A stacker's left leg is a narrow welded box with a load wheel inside. This is its side plate toward the pallet.

Datum: the root plate's rear face (y 0), the floor (z 0) and the plate's wheel-side face.
- The wheel's fixed axle, 40 mm in diameter, is at y 676, z 142.5. It puts 16.5 kN upward on this plate.
- Flanges 12 mm thick join the wheel side from y 0 to 529.5, at z 40 to 52 and z 198 to 210. Half of each, 43 mm wide, works with this plate.
- The leg's top cover lies at z 210 up to y 1,076, then slopes to z 95 at the tip, y 1,271. The plate should follow it.
- Pallets pass 62 mm from the datum face and may rub the upper edge.
- 30 a year.

Bending is greatest at the root: 16.5 kN × 676 mm = 11.2 kN·m. A 12 mm S355 plate, 170 mm deep, with its half flanges has a section modulus of about 134,000 mm³, so the stress is about 84 MPa. At the axle, 16.5 kN on 40 × 12 mm presses with 34 MPa.

The laser cuts the outline, with the nose sloping as the cover does. The upper edge toward the pallet is then milled to R10, along its level length and on down the slope to the tip, so a pallet that rubs slides along instead of catching. The full rounding starts 12 mm behind the root plate and runs out just short of it, which leaves a full edge there for the weld. At the nose, a level cut alone would fade out 17 mm behind the start of the slope, and leave the last 178 mm with a square edge that can catch a pallet. So the slope has a cut of its own, which meets the level one in a mitre.

The axle hole is finished at 40.2 mm only after the leg is welded, through both sides in line. Otherwise weld distortion would tilt the wheel.

The part in FreeCAD (millimetres):

```python
"""Left inner leg plate. The root plate's rear face is at y 1129 here, and the wheel-side face at x -6; z 0 is the floor."""

import math

import FreeCAD as App
import Part
from FreeCAD import Vector

X, Y, Z = Vector(1, 0, 0), Vector(0, 1, 0), Vector(0, 0, 1)
FLOOR = 40
MAST_Y = 975
FLANGE_T = 20
CHANNEL = 114
DEPTH = CHANNEL + 2 * FLANGE_T
PIN_D = 40
LEG_T = 12
LEG_TOP = 210
LEG_SLOPE = 2205
LEG_END = 2400
LEG_TIP = 95
LEG_R, LEG_ROUND_Y = 10, MAST_Y + DEPTH + 12  # the rounded top edges begin clear of the root
ROOT_END = MAST_Y + DEPTH
LOAD_Y = 1805
LOAD_D = 285
LOAD_Z = LOAD_D / 2
AXLE_HOLE = PIN_D + 0.2

LEG = [(LEG_END, FLOOR), (LEG_END, LEG_TIP), (LEG_SLOPE, LEG_TOP)]


def leg_plate(start, side):
    """A plate of a leg from y = start. Its top edge toward side is rounded as far as the tip, with the cutter's run-out at the root."""
    points = [Vector(-LEG_T / 2, y, z) for y, z in [(start, FLOOR), *LEG, (start, LEG_TOP)]]
    plate = Part.Face(Part.makePolygon(points + points[:1])).extrude(X * LEG_T)

    first = Vector(side * (LEG_T / 2 + 2), LEG_ROUND_Y, LEG_TOP)

    def corner_point(u, v):
        return first + Vector(-side * u, 0, v)

    top = corner_point(LEG_R + 2, 0)
    middle = corner_point(LEG_R + 2 - LEG_R * math.sqrt(0.5), -LEG_R + LEG_R * math.sqrt(0.5))
    low = corner_point(2, -LEG_R)
    outer = corner_point(0, -LEG_R)
    corner = Part.Face(Part.Wire([
        Part.LineSegment(first, top).toShape(),
        Part.Arc(top, middle, low).toShape(),
        Part.LineSegment(low, outer).toShape(),
        Part.LineSegment(outer, first).toShape(),
    ]))
    plate = plate.cut(corner.extrude(Y * (LEG_END - LEG_ROUND_Y)))

    knee, slope = Vector(first.x, LEG_SLOPE, LEG_TOP), Vector(0, LEG_END - LEG_SLOPE, LEG_TIP - LEG_TOP)
    angle = math.degrees(math.atan2(slope.z, slope.y))
    reach = slope * ((slope.Length + LEG_R) / slope.Length)
    slope_corner = corner.translated(knee - first).rotated(knee, X, angle)
    plate = plate.cut(slope_corner.translated(reach * -1).extrude(reach * 2))  # down the slope and past the tip

    plate = plate.cut(corner.revolve(first, Z * side, 90))
    plate = plate.cut(Part.makeCylinder(AXLE_HOLE / 2, 2 * LEG_T, Vector(-LEG_T, LOAD_Y, LOAD_Z), X))
    return plate.removeSplitter()


s = -1

result = leg_plate(ROOT_END, -s)
Part.show(result)
```
